Six drive trays, one above another, slide past this upright wall at the left of a server's drive cage. It guides them, holds the backplane and gives their levers something to work against.

Datum: the wall's middle plane (x to the right), the trays' front faces (y to the rear), the floor's underside (mm).
- Floor top z 1, roof underside z 175.5; 3 mm rivets in both at x 7, y 20, 95, 168.
- Tray undersides at z 6.7 + 28n, left sides at x 0.65, y 19 to 175; 0.8 kg each. A ski at each tray's rear end, x 2.65 to 15.65 and 2 mm above its underside, must stop at y 179.2.
- Backplane face at y 180; M3 screws at x 6, z 12.15, 68.15, 96.15, 152.15.
- Each lever has a toe that pushes rearwards at y 2.7, and two claws that pull forwards at y 5.4, with 25 N. The claws reach x -1.65 and y 8.8, from 6.6 to 1 below and 3 to 7 above each tray's centre, z 20.15 + 28n.
- The server's side is at x -2.7 up to z 159.5, then slants in to x -1.7 from z 164.4 up.
- A plastic sill runs under the wall's front edge: on the floor to y 11 and z 2.5, with a lip up to z 6.1 in front of y 0.
- 4,000 a year.

With trays only 0.25 mm from the wall, separate rails have no room. The wall is 0.8 mm galvanised steel, and its 18 guides, three a tray, are lanced from it and turned up square. Each is 18 mm long and reaches x 7. Half a tray's weight, 4 N, at the tip of a single guide gives only 14 MPa.

The front edge is the levers' bar: a strip 2.7 mm deep, left standing by two slots a tray for the claws. If one slot took all 25 N, over its 6.8 mm span, the strip would see 25 x 6.8 / 4 / 0.97 = 44 MPa.

Beyond the wall, the top tray's upper claw lacks room: it clears the server's side by only 0.05 mm, and fouls it by 0.2 mm once the tray takes up its 0.25 mm of play. The side needs a notch there, y 4 to 13 and z 162 to 168, before it is made.

At the rear, six tabs turn in against the backplane. Their front faces stop the trays at y 179.2, and four of them have tapped M3 collars.

Flanges at top and bottom take the rivets. They point the same way as the guides, which would foul a brake's punch, so the wall is made in a progressive die even at this volume.

CAD program (FreeCAD, mm):

```python
"""Front left wall."""

import FreeCAD as App
import Part
from FreeCAD import Vector

HEIGHT = 176.5
T = 1.0
ROOF = HEIGHT - T
RIVET = (4.4, 3.1)
COLLAR_H = 1.0
FRONT_ROWS = 6
BAY_H = 28
FIRST_ROW = 20.15
WALL_T, WALL_FLANGE, WALL_RIVET_X, WALL_RIVETS_Y = 0.8, 12, 7, (20, 95, 168)
GUIDE_W, GUIDE_L, GUIDES_Y = 18, 7, (31, 81, 131)
BACKPLANE_Y = 180
TAB_X = 6
TAB_Z = -8
SILL_H = 6.1
DRIVE_H = 26.1
PAN_T = 0.8
PAN_Z = (DRIVE_H + PAN_T) / 2
BAR_Y = (2.7, 5.4)
SEAT_END = 12
CLAWS_Z = ((-6.6, -1), (3, 7))

t = WALL_T
rows_z = [FIRST_ROW + j * BAY_H for j in range(FRONT_ROWS)]


def bent_sheet(corners, radii, depth):
    """Extrude a section and round its corners; radius 0 leaves one sharp."""
    sheet = Part.Face(Part.makePolygon(corners + corners[:1])).extrude(depth)
    for corner, radius in zip(corners, radii):
        if radius:
            middle = corner + depth * 0.5
            edges = [e for e in sheet.Edges if e.CenterOfMass.isEqual(middle, 1e-4)]
            sheet = sheet.makeFillet(radius, edges)
    return sheet


# Sheet with a flange at the floor and one at the roof
wall = bent_sheet(
    [
        Vector(WALL_FLANGE, 13, T),
        Vector(-t / 2, 13, T),
        Vector(-t / 2, 13, ROOF),
        Vector(WALL_FLANGE, 13, ROOF),
        Vector(WALL_FLANGE, 13, ROOF - t),
        Vector(t / 2, 13, ROOF - t),
        Vector(t / 2, 13, T + t),
        Vector(WALL_FLANGE, 13, T + t),
    ],
    (0, 2 * t, 2 * t, 0, 0, t, t, 0),
    Vector(0, 160, 0),
)

# Front and back margins of the sheet
margins = [
    Part.makeBox(t, y1 - y0, ROOF - 2.6 - z0, Vector(-t / 2, y0, z0))
    for y0, y1, z0 in ((BAR_Y[0], 13, SILL_H + 0.3), (173, BACKPLANE_Y - 2.6, 4))
]
wall = wall.fuse(margins)

# Bent tabs toward the backplane
tabs = []
for z in rows_z:
    z0 = z - PAN_Z - 1
    tabs.append(
        bent_sheet(
            [
                Vector(-t / 2, 174, z0),
                Vector(-t / 2, BACKPLANE_Y, z0),
                Vector(TAB_X + 4.5, BACKPLANE_Y, z0),
                Vector(TAB_X + 4.5, BACKPLANE_Y - t, z0),
                Vector(t / 2, BACKPLANE_Y - t, z0),
                Vector(t / 2, 174, z0),
            ],
            (0, 2 * t, 0, 0, t, 0),
            Vector(0, 0, PAN_Z + 1 + TAB_Z + 5),
        )
    )
wall = wall.fuse(tabs).removeSplitter()

# Rivet holes through both flanges
wall = wall.cut(
    [Part.makeCylinder(RIVET[1] / 2, ROOF, Vector(WALL_RIVET_X, y, 0)) for y in WALL_RIVETS_Y]
)

# seats for the levers' claws
seats = [
    Part.makeBox(
        2 * t, SEAT_END - BAR_Y[1], high - low + 1.2, Vector(-t, BAR_Y[1], z + low - 0.6)
    )
    for low, high in CLAWS_Z
    for z in rows_z
]
wall = wall.cut(seats)

# Extruded, tapped collars on the tabs
screws = [(TAB_X, z + TAB_Z) for j, z in enumerate(rows_z) if j % 3 != 1]
collars = [
    Part.makeCylinder((3 + t) / 2, COLLAR_H, Vector(x, BACKPLANE_Y - t, z), Vector(0, -1, 0))
    for x, z in screws
]
wall = wall.fuse(collars)
holes = [
    Part.makeCylinder(3 / 2, t + COLLAR_H, Vector(x, BACKPLANE_Y, z), Vector(0, -1, 0))
    for x, z in screws
]
wall = wall.cut(holes)

# Guide tabs, lanced and turned up square; the window opens upward
guides = [(y, z - PAN_Z - t / 2) for y in GUIDES_Y for z in rows_z]
wall = wall.cut(
    [Part.makeBox(2 * t, GUIDE_W, GUIDE_L, Vector(-t, y - GUIDE_W / 2, z)) for y, z in guides]
)
wall = wall.fuse(
    [Part.makeBox(GUIDE_L, GUIDE_W, t, Vector(0, y - GUIDE_W / 2, z - t / 2)) for y, z in guides]
)

result = wall.removeSplitter()
Part.show(result)
```
